- Closes the outer end of a battery cage on an overhead-wire robot, so that a battery can't slide out if its strap comes loose.
- Datum: the cage floor, and the axis of the first of two upright posts.
- Posts: 13 mm aluminium tube, axes 126 mm apart. The bar is welded to their inner sides.
- Batteries: two side by side, each 70 mm wide and 1.3 kg. They stand from 11.5 to 96.5 mm above the floor.
- Battery tray: its lip runs across the batteries' ends, 28 mm above the floor at its top and 32.5 mm inward of the bar.
- Worst load: the robot stands on its end in the van and both batteries, 26 N, rest on the bar's middle.
- Rain and road dirt. 20 a year.

Between the posts there is a gap of 126 − 13 = 113 mm, wide enough for a 70 mm battery to slip through. One bar across it, near the batteries' tops, is enough. Its middle lies 86.5 mm above the floor, so it spans 74 to 99 mm. A battery on its side, 70 mm high, would pass under the bar alone, but between the tray's lip and the bar only √(32.5² + 46²) = 56 mm is open.

A flat 6063-T6 bar, 25 × 3 mm, lies against the round posts and welds along both edges. Its 25 mm height catches a battery that arrives tilted. With 26 N in the middle of a 126 mm span the moment is 0.82 N m, and 22 MPa at 3 mm thick, even if the welds gave no stiffness at the ends.

The bar is sawn to 136 mm, so it runs 5 mm past each post's axis and the seam has metal on both sides. It needs no holes.

The part in build123d (millimetres):

```python
"""Post bar. x runs from post to post, with the first post's axis at x = -78; y = 0 is the bar's mid-height, 86.5 above the cage floor, and z = 0 its face on the posts."""

from build123d import *

Z = Vector(0, 0, 1)
CUT = Mode.SUBTRACT
CLEAR = {3: 3.4, 4: 4.5, 5: 5.5, 6: 6.6, 8: 9}
CAGE_POSTS = (-78, 48)
FLAT_H = 25
FLAT_T = 3


def block(x0, x1, y0, y1, z0, z1, mode=Mode.ADD):
    with Locations(((x0 + x1) / 2, (y0 + y1) / 2, (z0 + z1) / 2)):
        Box(abs(x1 - x0), abs(y1 - y0), abs(z1 - z0), mode=mode)


def rod(d, start, way, length, mode=Mode.ADD):
    with Locations(Plane(start, z_dir=way)):
        Cylinder(d / 2, length, align=(Align.CENTER, Align.CENTER, Align.MIN), mode=mode)


def hole(d, mouth, into, depth):
    rod(d, mouth, into, depth, CUT)


def through(d, point, way):
    hole(d, Vector(point) - way * 600, way, 1200)


start = CAGE_POSTS[0] - 5
end = CAGE_POSTS[1] + 5
holes = ()

with BuildPart() as part:
    block(start, end, -FLAT_H / 2, FLAT_H / 2, 0, FLAT_T)
    for x in holes:
        through(CLEAR[4], (x, 0, 0), Z)

result = part.part
```
